A wheeled cabinet stands on four swivel casters, and this part joins one caster to the steel base plate above it. The caster has an M12 stem, 25 mm long, above a hexagon shoulder 19 mm across flats; the shoulder's top is the datum. The plate's underside lies 23 mm above it, with a 14 mm hole on the stem's axis, and 23 mm is free all round that axis. The wheel's axle is 60.5 mm below the datum and trails by 24 mm. It brings 430 N upward, and 100 N sideways when the wheel meets an obstacle. Floors are wiped with disinfectant. 480 are needed a year.

The boss fills the 23 mm between shoulder and plate, so its length is given. I turn it from 304, which welds to the steel plate and stands the disinfectant.

At the plate the moment is 430 × 24 + 100 × 83.5 = 18.7 N m. An M12 stem should not take that alone, so the shoulder must bear firmly on the boss. The hexagon measures 22 mm over its corners, and a diameter of 28, which leaves a flat face of 27 inside the chamfer, gives it a full seat with 2.5 mm to spare. The body's section modulus is then about 2080 mm³, and the stress 9 MPa.

The thread runs right through: 23 mm of the stem engages, and its last 2 mm stand in the plate's hole. It is tapped after welding, since the weld's heat would pull a finished thread out of shape. The outer edge at the shoulder's end has a 0.5 mm chamfer.

CAD program (FreeCAD, mm):

```python
"""Caster boss."""

import FreeCAD as App
import Part
from FreeCAD import Vector

BAND_H = 23
CASTER_BOSS_D = 28


def profile(points):
    """A closed outline."""
    corners = [Vector(x, 0, z) for x, z in points]
    return Part.Face(Part.makePolygon(corners + corners[:1]))


d = CASTER_BOSS_D
length = BAND_H
bore = 12

result = profile(
    [(bore / 2, 0), (d / 2 - 0.5, 0), (d / 2, 0.5), (d / 2, length), (bore / 2, length)]
).revolve(Vector(0, 0, 0), Vector(0, 0, 1), 360)

Part.show(result)
```
